The stop and start buttons of a building-site robot sit in a recess in its tower, so that passing people and door frames don't press them. They need a panel to stand on.

- Recess: 253 wide, 80 high and 55 deep from the tower's outer face. Distances below are from its left side, at mid-height.
- A dial at 45, with a knob of 60 diameter, stays on the recess's back.
- Stop button at 126, start button at 214. Both are size 22 to IEC 60947-5-1, with the notch against turning.
- The stop button's head is 42 across and stands 22 off its panel. It must not project from the tower.
- Each button's neck reaches 14 behind the panel's face. Its nut, 27 across flats, is turned by a socket through a 42 hole in the recess's back.
- A hand presses with 80 N. Dusty, wiped with wet cloths. 100 a year.

The stop button decides the depth. With the panel's face 24 mm behind the tower's, its 22 mm head ends 2 mm inside, protected but easy to hit.

A simple U gives that height: a face 154 mm wide with two legs of 31 mm that stand on the recess's back. It is laser cut from 1.52 mm DC01 and bent twice. No torch reaches the right leg's foot, 55 mm deep beside the recess's side, so each leg has two tabs, 10 mm wide and 1.5 mm long, that sit in slots in the recess's back and are welded from behind. A face 162 mm wide would put the right leg 3 mm from the recess's side and its slots about 1 mm from the bend there, which would pull them out of shape. At 154 mm the leg stands 11 mm from the side, and its slots 9 mm from the bend. The recess's designer is asked for the four slots, 10.5 by 2 mm, upright, with their middles at 88.8 and 241.2 mm, 20 mm above and below mid-height. Behind the face, 29 mm remains for necks, nuts and wires. Top and bottom stay open.

The left leg stands at 88 mm, 13 mm from the dial's knob. The panel is 77 mm high and leaves 1.5 mm above and below, so it slips into the recess.

The holes are 22.3 mm with a 3.2 mm notch at the top. At the stop button, 80 N gives 2290 N mm on 20 mm³ of section, about 112 MPa, even if the bends held no moment.

The part in OpenSCAD (millimetres):

```openscad
// Switch panel, in the robot's coordinates: the recess's left side is at x = 88, its mid-height at z = 1371, and the tower's outer face at y = -335, with y running into the tower.

$fn = 96;

SKIN = 1.52;
CAB_Y = 335;
RECESS_Z = 1371;
RECESS_H = 80;
RECESS_DEEP = 55;
PANEL_X = 176;
PANEL_X1 = 330;  // keeps the right leg's slots clear of the recess's bend
PANEL_DEEP = 24;
TAB = [10, 1.5];  // width and length
TAB_UP = 20;  // above and below mid-height
STOP_X = 214;
START_X = 302;
CONTROL_HOLE = 22.3;
CONTROL_NOTCH = [3.2, 24.1];

face = PANEL_DEEP - CAB_Y;
back = RECESS_DEEP - CAB_Y;
bend = 2 * SKIN;  // outside radius
eps = 0.01;

// Area within the bends' radius r, open towards y1.
module outline(r, y1) {
    hull()
        for (x = [PANEL_X + bend, PANEL_X1 - bend])
            translate([x, face + bend]) {
                circle(r);
                translate([-r, 0]) square([2 * r, y1 - face - bend]);
            }
}

// Bent sheet, with legs that end at y1.
module fold(y1, z0, z1) {
    translate([0, 0, z0])
        linear_extrude(z1 - z0)
            difference() {
                outline(bend, y1);
                outline(bend - SKIN, y1 + 1);
            }
}

// In a sheet whose face lies at y.
module control_holes(xs, y) {
    wide = CONTROL_NOTCH[0];
    high = CONTROL_NOTCH[1];
    for (x = xs)
        translate([x, y - eps, RECESS_Z]) {
            rotate([-90, 0, 0]) cylinder(d = CONTROL_HOLE, h = SKIN + 2 * eps);
            translate([-wide / 2, 0, 0])
                cube([wide, SKIN + 2 * eps, high - CONTROL_HOLE / 2]);
        }
}

difference() {
    union() {
        fold(back, RECESS_Z - RECESS_H / 2 + SKIN, RECESS_Z + RECESS_H / 2 - SKIN);
        for (z = [RECESS_Z - TAB_UP, RECESS_Z + TAB_UP])
            fold(back + TAB[1], z - TAB[0] / 2, z + TAB[0] / 2);  // sits in a slot in the recess's back, welded from behind
    }
    control_holes([STOP_X, START_X], face);
}
```
